The landing gear of our drone hangs on square aluminium tubes, 25 x 25 mm with 2 mm walls. M4 bolts pass down through a 3 mm laminate deck, through the tube and into a leg bracket below. Tightened to about 3 kN, a bolt would draw the tube's thin walls together and then work loose. Design an insert that prevents this. The deck lies flat on the tube and the bracket flat under it. The tube's holes clear the bolt at 4.5 mm, and may be opened as far as you need. The insert has to go in before the deck is fitted. Eight sit in each aircraft, 400 a year.

The bolt's force has to bypass the hollow. A sleeve that only filled the space between the walls would have to be fished in from the tube's end. Instead I open the upper wall and drop the sleeve through, so that it stands on the inside of the lower wall. Its length is then 25 - 2 = 23 mm, flush with the tube's top, and the deck presses on tube and sleeve together.

The bore is 4.5 mm, as in the walls. With 8 mm outside, the ring has 34 mm², and 3 kN gives 87 MPa, about a third of what 6061-T6 stands. The lower wall keeps its small hole, so it carries the sleeve's whole end.

It is drilled, faced and parted off from 8 mm bar, and only the length needs close control.

The part in CadQuery (millimetres):

```python
"""Beam sleeve."""

import cadquery as cq

CLEAR = {2: 2.4, 2.5: 2.9, 3: 3.4, 4: 4.5, 5: 5.5}
BEAM = 25
BEAM_WALL = 2
BEAM_SLEEVE = 8  # keeps each bolt from crushing the beam

d = BEAM_SLEEVE
wall = (BEAM_SLEEVE - CLEAR[4]) / 2
length = BEAM - BEAM_WALL

result = cq.Workplane("XY").circle(d / 2).circle(d / 2 - wall).extrude(length)
```
